- Carries a 1000 kg shelf on a turntable. The shelf may bear only near the two far ends, about 480 mm from the axis.
- Datum: turntable axis, and the top face of its toothed ring as level 0.
- Ring: bore 292 mm, twelve M8 threads on a 318 mm circle, first at 15°. The inner ring lies 4 mm lower.
- Top face at level 28, about 1000 × 790 mm, for a bonded mat and a 354 mm cover disc held by six M4 screws on a 334 mm circle, first at 30°.
- A fixed deck below rises from level 1 at radius 185 to level 16 at radius 385, then runs flat. Keep 1 mm off it. The plate lies this low only when empty: a lift raises it by up to 60 mm to take up the shelf, and the deck stays behind.
- A camera looks up through a clear 160 mm; its glass, 178 × 3 mm, is bonded beneath at level 4.
- An M6 screw head at x 100, pointing down from level 10, marks the zero position.
- Three eye bolts on top must hoist the robot, 180 kg.
- 2,000 a year; dry indoor air.

A shelf that stands only on the ends bends the plate like two cantilevers, while the deck below takes away depth just where they reach out. So the underside follows the deck. Thirty-six radial ribs are 25 mm deep from the top face near the hub and 9 mm at the edge. Where depth runs short I add width: the eight ribs toward each end grow to 34 mm at radius 380, those at the sides only to 16.

A skin of 6 mm with so many ribs is a casting. A356 keeps it light, and a gravity die draws all ribs downward with draft. The top face, eye and ring seat are then milled.

A hub 34 mm wide sits on the ring, and a 2 mm step centres it in the bore with 0.1 mm of play. The M8 heads lie in 9 mm counterbores, and three M10 threads take the eye bolts. The disc covers both. The upper edge is rounded to 3 mm.

The part in FreeCAD (millimetres):

```python
"""Plate, with the lift down. z = 0 is the floor; the top face of the toothed ring, level 0, lies at z = 164. The far ends lie along y."""

import math

import FreeCAD as App
import Part
from FreeCAD import Vector

PITCH = {4: 0.7, 6: 1, 10: 1.5}
LEAD_IN = 0.5
UP = Vector(0, 0, 1)


def polar(radius, angle):
    return radius * math.cos(math.radians(angle)), radius * math.sin(math.radians(angle))


def bolt_circle(diameter, count, start=0):
    return [polar(diameter / 2, start + 360 * k / count) for k in range(count)]


TOP_Z, MAT_T = 195, 3
PLATE_Z = TOP_Z - MAT_T
PLATE_HALF_L, PLATE_HALF_W, PLATE_END_R, PLATE_CORNER, PLATE_EDGE, PLATE_SKIN, PLATE_BEVEL, PLATE_ROUND = 502, 393, 474, 90, 9, 6, 2, 3
GROOVE_START = 30
EYE_D = 164
COLLAR_Z = 168
DISC_SCREWS = bolt_circle(334, 6, GROOVE_START)
HUB_R, PLATE_RIBS, EYE_BOLTS = (140, 174), 36, bolt_circle(314, 3)  # three M10 threads under the disc take eye bolts to hoist the robot
RIB_STATIONS, END_RIB_W, SIDE_RIB_W, END_SECTOR, RIB_DEPTHS = (166, 380, 502), (16, 34, 10), (9, 16, 9), 40, ((185, 25), (400, PLATE_EDGE))
RING_Z = 136
RING_H = 28
RACE_D = 292
OUTER_BOLTS = bolt_circle(318, 12, 15)
HOME_AT, TARGET_Z = (100, 0), 174


def turned(profile):
    """A profile of (radius, z) points, revolved about the z axis."""
    points = [Vector(r, 0, z) for r, z in profile]
    return Part.Face(Part.makePolygon(points + points[:1])).revolve(Vector(0, 0, 0), UP, 360)


def seat(d, mouth, floor):
    """A bored seat with its lead-in."""
    way = 1 if floor > mouth else -1
    return turned([(0, mouth), (d / 2 + LEAD_IN, mouth), (d / 2, mouth + way * LEAD_IN), (d / 2, floor), (0, floor)])


def tapped(d, depth):
    """A blind thread with its drilled hole, from the origin down."""
    r, core, over = d / 2, round(d - PITCH[d] + 0.01, 1) / 2, 0.3
    drill_depth = depth + 2.5 * PITCH[d]  # how deep the drill's full diameter goes
    return turned([(0, over), (r, over), (r, -depth), (core, -depth), (core, -drill_depth), (0, -drill_depth - 0.6 * core)])


def plate_plan(z, inset=0):
    """The outline of the plate: two straight sides, two round ends and four rounded corners."""
    half_w, end_r, corner = PLATE_HALF_W - inset, PLATE_END_R - inset, PLATE_CORNER - inset
    end_y = PLATE_HALF_L - PLATE_END_R
    x = PLATE_HALF_W - PLATE_CORNER
    rise = math.sqrt((PLATE_END_R - PLATE_CORNER) ** 2 - x ** 2)
    y = end_y + rise
    turn = math.degrees(math.atan2(rise, x))
    return Part.Wire([
        Part.LineSegment(Vector(half_w, -y, z), Vector(half_w, y, z)).toShape(),
        Part.makeCircle(corner, Vector(x, y, z), UP, 0, turn),
        Part.makeCircle(end_r, Vector(0, end_y, z), UP, turn, 180 - turn),
        Part.makeCircle(corner, Vector(-x, y, z), UP, 180 - turn, 180),
        Part.LineSegment(Vector(-half_w, y, z), Vector(-half_w, -y, z)).toShape(),
        Part.makeCircle(corner, Vector(-x, -y, z), UP, 180, 180 + turn),
        Part.makeCircle(end_r, Vector(0, -end_y, z), UP, 180 + turn, 360 - turn),
        Part.makeCircle(corner, Vector(x, -y, z), UP, 360 - turn, 360),
    ])


HUB_Z = RING_Z + RING_H
COUNTERBORE = (15, 9)


def plate_rib(widths):
    """Widest where the deck below leaves it least depth."""
    half = [(r, w / 2) for r, w in zip(RIB_STATIONS, widths)]
    sections = []
    for z, slim in ((HUB_Z, 1), (PLATE_Z - PLATE_SKIN + 1, 0)):
        points = [Vector(r, slim - y, z) for r, y in half] + [Vector(r, y - slim, z) for r, y in half[::-1]]
        sections.append(Part.makePolygon(points + points[:1]))
    return Part.makeLoft(sections, True, True)


def plate_casting():
    """Skin, rim, hub, collar and radial ribs, all drafted from the top face."""
    shoulder, under, edge = PLATE_Z - PLATE_ROUND, PLATE_Z - PLATE_SKIN, PLATE_Z - PLATE_EDGE

    slope = [(r, PLATE_Z - depth) for r, depth in RIB_DEPTHS]
    envelope = turned([(150, PLATE_Z), (150, slope[0][1]), *slope, (600, edge), (600, PLATE_Z)])
    envelope = envelope.common(Part.Face(plate_plan(0, 4)).extrude(Vector(0, 0, TOP_Z)))
    end_rib, side_rib = plate_rib(END_RIB_W), plate_rib(SIDE_RIB_W)
    ribs = []
    for k in range(PLATE_RIBS):
        angle = 360 * (k + 0.5) / PLATE_RIBS
        rib = end_rib if abs(angle % 180 - 90) < END_SECTOR else side_rib
        ribs.append(rib.rotated(Vector(0, 0, 0), UP, angle).common(envelope))

    # the drafted wall runs on to the top face, where its edge is rounded
    draft = 0.14 / (shoulder - edge - PLATE_BEVEL)
    plate = Part.makeLoft([plate_plan(edge, PLATE_BEVEL), plate_plan(edge + PLATE_BEVEL, 0.14), plate_plan(PLATE_Z, -draft * PLATE_ROUND)], True, True)
    plate = plate.makeFillet(PLATE_ROUND, [e for e in plate.Edges if e.CenterOfMass.z > PLATE_Z - 0.01])
    plate = plate.cut(Part.makeLoft([plate_plan(edge, 9), plate_plan(under, 12)], True, True))

    hub = turned([(HUB_R[0] - 4, under), (HUB_R[0] - 1, under - 3), (HUB_R[0], HUB_Z), (HUB_R[1], HUB_Z), (HUB_R[1] + 1, under - 3), (HUB_R[1] + 4, under)])
    collar = turned([(0, under), (0, COLLAR_Z), (EYE_D / 2 + 7, COLLAR_Z), (EYE_D / 2 + 8, under)])
    home = Part.makeCone(7, 8, under - TARGET_Z, Vector(*HOME_AT, TARGET_Z))
    return plate.multiFuse([hub, collar, home] + ribs).removeSplitter()


plate = plate_casting()
pilot = RACE_D / 2 - 0.05  # enters the toothed ring
plate = plate.fuse(turned([(HUB_R[0], HUB_Z), (HUB_R[0], HUB_Z - 2), (pilot - LEAD_IN, HUB_Z - 2), (pilot, HUB_Z - 2 + LEAD_IN), (pilot, HUB_Z)])).removeSplitter()
plate = plate.cut(seat(EYE_D, PLATE_Z, COLLAR_Z))

cutters = []
for x, y in OUTER_BOLTS:
    cutters.append(Part.makeCylinder(COUNTERBORE[0] / 2, COUNTERBORE[1] + 1, Vector(x, y, PLATE_Z - COUNTERBORE[1])))
    cutters.append(Part.makeCylinder(9 / 2, PLATE_Z - HUB_Z + 1, Vector(x, y, HUB_Z - 1)))
cutters += [tapped(4, 11).translated(Vector(x, y, PLATE_Z)) for x, y in DISC_SCREWS]
cutters.append(tapped(6, 12).rotated(Vector(0, 0, 0), Vector(1, 0, 0), 180).translated(Vector(*HOME_AT, TARGET_Z)))
cutters += [tapped(10, 18).translated(Vector(x, y, PLATE_Z)) for x, y in EYE_BOLTS]
plate = plate.cut(cutters)

result = plate.removeSplitter()
Part.show(result)
```
